A toggle in a hand tool for steel ties holds until the set force and then folds; this is its first arm, turning 57° upward on a 6.9 mm post. In mm from the post (x to the nose, y up), a 4 mm knee pin at (13.4, 1.8) joins it to two links 6.4 mm apart, and the knee rests on a level steel face at y = -2.4. A 5 mm rod with a flat end, pointing 36° below the x axis, passes 9.4 mm above the post and ends 0.9 mm beyond it along the rod; the crank must push it back 10.3 mm against 160 N rising to 270 N, and a hard squeeze pulls the knee away from the post with 1.7 kN. The joints are greased, and 3,000 are made a year.

The rod has to be pushed 10.3 mm with little sideways wander. I put a rounded nose 11 mm from the post, a little more than the rod's 9.4 mm offset. Its arc then crosses the rod's axis, and the contact stays within 1.6 mm of it.

The nose has a radius of 2.5 mm. On the rod's flat end, 270 N gives a contact pressure of about 1,000 MPa, so the crank is hardened. It is laser cut from 42CrMo4 plate, and the holes are reamed in a jig.

At 6 mm thick it runs with 0.2 mm on each side between the links. The knee's outside radius is 4.2 mm, which sets it on the level face at exactly the resting angle. Beside the 4.1 mm pin hole, 2.15 mm of metal is left on each side, so the 1.7 kN pull gives about 66 MPa.

CAD program (CadQuery, mm):

```python
"""Toggle crank. The rod bears on its nose"""

from math import acos, atan2, cos, degrees, radians, sin
import cadquery as cq


def polar(radius, angle):
    return cq.Vector(radius * cos(radians(angle)), radius * sin(radians(angle)))


TOGGLE_POST = cq.Vector(52.5, 68)
TOGGLE_ARM, TOGGLE_REST, KNEE_R = 13.5, 7.5, 4.2  # each arm of the toggle rests 7.5 degrees off the straight line
KNEE = TOGGLE_POST + polar(TOGGLE_ARM, TOGGLE_REST)
NOSE, NOSE_R = polar(11, 36), 2.5  # the crank's nose, on which the rod bears
POST_HOLE = 7
PIN = 4
PLAY = 0.1
CORE = 3


def belt(*wheels):
    """The outline of a belt laid anticlockwise round wheels (centre, radius); it passes inside those of negative radius."""
    runs = []
    for (a, ra), (b, rb) in zip(wheels, wheels[1:] + wheels[:1]):
        way = cq.Vector(b) - cq.Vector(a)
        normal = degrees(atan2(way.y, way.x) - acos((ra - rb) / way.Length))
        runs.append((cq.Vector(a) + polar(ra, normal), cq.Vector(b) + polar(rb, normal)))
    outline = cq.Workplane("XY").moveTo(runs[0][0].x, runs[0][0].y)
    for (_, end), (onward, _) in zip(runs, runs[1:] + runs[:1]):
        outline = outline.lineTo(end.x, end.y).tangentArcPoint(onward, relative=False)
    return outline.close()


knee = KNEE - TOGGLE_POST
crank = (
    belt(((0, 0), 6.2), ((7.7, -5.3), -3), (knee, KNEE_R), (NOSE, NOSE_R), ((4.4, 5.8), -1))
    .moveTo(0, 0)
    .circle(POST_HOLE / 2)
    .moveTo(knee.x, knee.y)
    .circle((PIN + PLAY) / 2)
    .extrude(CORE, both=True)
)

result = crank
```
